- Joins a robot's knee link to the lever on the shank. The link swings on it through 145° with every knee bend.
- Distances run along the pin from the shank's inner face. Aluminium walls, all bored 15 mm in line: 0 to 9, 20 to 30 and 41 to 50 mm.
- The link lies in the first gap, 9.5 to 19.5 mm, with a PTFE-lined bush of 15 mm bore. A cable runs through the second gap, close by the pin.
- Nothing may stand out beyond 0 or 50 mm, as the thigh closes over both faces.
- The pin goes in from the 50 mm side, with the link already in place, and must not wander or turn.
- Link force: up to 20 kN, push and pull.
- One per knee, 1,000 a year.

The pin must sit tight in the shank yet run free in the bush. A plain pin with a press fit would have to be forced through the bush on its way in, and would then bind there. So it is stepped. The leading 20 mm are 14.97 mm in diameter, and slip through to the bush and the far wall. The last 29 mm are 15.02 mm, and are pressed into the other two walls. That also keeps it in place without a head or a ring, within its 50 mm.

Each side of the link carries half the force, which gives 10,000 / 176 = 57 MPa of shear. If each wall bears at the middle of its contact, which begins at 21 mm in the second wall, 10 kN bends the pin with 8 mm of effective lever: 80,000 / 329 = 243 MPa.

It is turned from 42CrMo4, hardened to 52 HRC against wear at 133 MPa in the bush, and ground to the two diameters. Both ends have a lead-in. So has the step between the diameters: a hard, square edge there would stand 0.01 mm proud of the bore all round, and could shave the aluminium that should grip the pin. A ground taper rises instead from 14.97 mm at 20 mm to 15.02 mm at 21 mm. It starts clear of the bush, and leaves the middle wall 9 mm of full grip.

The model, in CadQuery:

```python
"""Knee lever pin. The end that goes in first is the journal of the link's bush; the rest is pressed into the shank."""

import cadquery as cq

PRESS = 0.04
LINK_PIN = 15
LINK_Y = (-15.5, -5.5)
KNEE_HALF = 25
LEVER_JOURNAL = (LINK_PIN - 0.03, KNEE_HALF + LINK_Y[1] + 0.5)  # f7, length
LEVER_LEAD = 1  # length of the taper that leads the pressed part into the walls

(journal, step), grip, long = LEVER_JOURNAL, LINK_PIN + PRESS / 2, 2 * KNEE_HALF
lead = min(0.1 * grip, 0.8)
end = grip / 2 - lead  # radius of both end faces

result = (
    cq.Workplane("XZ")
    .polyline(
        [
            (0, 0),
            (end, 0),
            (journal / 2, journal / 2 - end),
            (journal / 2, step),
            (grip / 2, step + LEVER_LEAD),
            (grip / 2, long - lead),
            (end, long),
            (0, long),
        ]
    )
    .close()
    .revolve(360, (0, 0, 0), (0, 1, 0))
)
```
